Between a pump's base and the flange of its bearing cartridge, this part sets how high the rotor stands, and with it the magnetic pull that loads the bearing. The flange is 69 mm across, the cartridge's body 43.96 mm, and six M4 screws pass through on a 57 mm circle; sealing is done elsewhere. Every 0.1 mm of height changes the pull by 25 N, the pull must come to 50 N within 15, and the parts' tolerances call for anything from 0.5 to 1.5 mm of packing; 1,500 pumps are built a year, each measured by the fitter.

A ground spacer made to measure would hold up every pump, so the fitter chooses from a set. Steps of 0.1 mm leave an error of at most half a step, 12.5 N, which is inside the 15 N allowed. Only 2.5 N is left for the shim itself, so each must be within 0.01 mm of its stated thickness. That makes eleven thicknesses from 0.5 to 1.5 mm; the nominal one is 1 mm.

One flat outline in several thicknesses suits laser cutting from stock 304 sheet. A stamping tool would have to cope with a threefold range of thickness. Stock sheet can be some 0.05 mm off, which alone is 12.5 N and would bring the error to 25 N. The rings are therefore cut from the next gauge up and ground on both faces to within 0.01 mm, in batches, so that no pump waits for them. Tumbling takes off the burrs, which would otherwise add height. Stainless keeps its thickness in damp air and does not creep under the screws as plastic would.

The ring covers the whole flange, 69 mm outside. Its bore is 45 mm, so it drops over the body without centring on it, and six 4.5 mm holes clear the screws.

The part in OpenSCAD (millimetres):

```openscad
// Shim.

$fn = 96;

M4_CLEAR = 4.5;
CARTRIDGE_D = 44;
UNDER_PCD = 57;
UNDER_BOLTS = 6;  // by turns, three hold the cartridge and three the cover beneath it
LID_D = 69;
SHIM_T = 1;
SHIM_BORE = CARTRIDGE_D + 1;
eps = 0.01;

module circle_of(d, count, start = 0) {
    for (k = [0 : count - 1])
        rotate([0, 0, start + 360 * k / count])
            translate([d / 2, 0, 0])
                children();
}

difference() {
    cylinder(d = LID_D, h = SHIM_T, $fn = 192);

    translate([0, 0, -eps])
        cylinder(d = SHIM_BORE, h = SHIM_T + 2 * eps, $fn = 192);

    circle_of(UNDER_PCD, UNDER_BOLTS)
        translate([0, 0, -eps])
            cylinder(d = M4_CLEAR, h = SHIM_T + 2 * eps);
}
```
